- Insulates the end of one stator tooth and shapes the coil's end turns. Twelve teeth, two ends each: 480,000 a year.
- Datum: the core's end face, and radii from the motor's axis.
- Tooth: 5.9 mm wide, from the bore at radius 24.5 mm. A 1.8 mm hole at radius 38 mm may locate the part.
- Slot film: 0.35 mm thick on both flanks of the tooth, behind its tip and along the yoke (radius 36.9 mm), standing 2.8 mm above the core.
- Coil: 1 mm wire at 1.05 mm pitch. The first layer has ten places, from radius 36 mm inward; four layers near the yoke, two near the bore.
- Neighbouring teeth stand 30° away.
- At the core's rear end a circuit board rests on the part, 9 mm above the core.
- Winding heat of class F, 155 °C; varnish.

It must insulate at 155 °C, hold thin cheeks against wire tension and come in large numbers. PPS with 40 % glass, injection-moulded, does all three.

The saddle is 6.7 mm wide, just over the tooth with film on both sides (6.6 mm), so that the wire clears the film's edge, by 0.05 mm on each side. Its corners have a radius of 1.2 mm for the wire to bend round, which takes up all its height above the foot. With a radius of 1.8 mm the saddle would be 6.5 mm wide at most and the wire would bear on the film's edge, 0.05 mm too far in on each side; 1.2 mm leaves the full 6.7 mm and still suits 1 mm wire. Between the cheeks lie 10.6 mm, for ten turns at 1.05 mm.

The outer cheek is 9 mm high: it holds four layers and carries the board. The inner one needs only 6.7 mm for two. They are 17 and 11 mm wide, within the 30° that each tooth has.

Below the saddle a foot 5.7 mm wide and 3 mm high stands between the film's edges. A 1.65 mm peg enters the hole in the core.

The part in build123d (millimetres):

```python
"""Bobbin end. Stands on the end of a tooth: a saddle for the end turns between two cheeks."""

from build123d import *

DRAFT = 1
TOOTH_W = 5.9
PEG_R, PEG_D, PEG_H = 38, 1.8, 2
LINER_CUFF = 2.8
WIRE_PITCH = 1.05
FIRST_TURN_R = 36
LAYERS = [range(0, 10), range(8, 0, -1), range(2, 7), range(5, 0, -1)]  # places along the tooth: 27 turns
SADDLE_W, SADDLE_H, SADDLE_R = 6.7, 4.2, 1.2  # the bobbin under the end turns; a larger radius would reach below the foot's top and narrow it
CHEEK_H, POST_H, BOBBIN_FOOT = 6.7, 9, LINER_CUFF + 0.2  # its inner and outer cheek, and its foot between the cuffs

inner, outer = FIRST_TURN_R - (len(LAYERS[0]) - 0.5) * WIRE_PITCH - 0.05, FIRST_TURN_R + WIRE_PITCH / 2 + 0.05
with BuildPart() as bobbin:
    with BuildSketch(Plane.YZ.offset(inner - 0.5)) as saddle:
        Rectangle(SADDLE_W, SADDLE_H, align=(Align.CENTER, Align.MIN))
        fillet(saddle.vertices().group_by(Axis.Y)[-1], SADDLE_R)
    extrude(amount=outer - inner + 1)
    for start, thick, wide, high in ((inner - 1.1, 1.1, 11, CHEEK_H), (outer, 1.5, 17, POST_H), (outer + 0.5, 2.4, 6, BOBBIN_FOOT + 1.2)):
        with BuildSketch():
            with Locations((start + thick / 2, 0)):
                Rectangle(thick, wide)
        extrude(amount=high, taper=DRAFT)
    split(bisect_by=Plane.XY.offset(BOBBIN_FOOT))
    with BuildSketch(Plane.XY.offset(BOBBIN_FOOT)), Locations((inner - 1, 0)):
        Rectangle(outer - inner + 3.8, TOOTH_W - 0.2, align=(Align.MIN, Align.CENTER))
    extrude(amount=-BOBBIN_FOOT, taper=DRAFT)
    with BuildSketch():
        with Locations((PEG_R, 0)):
            Circle((PEG_D - 0.15) / 2)
    extrude(amount=-PEG_H)
    chamfer(bobbin.edges().sort_by(Axis.Z)[0], 0.3)

result = bobbin.part
```
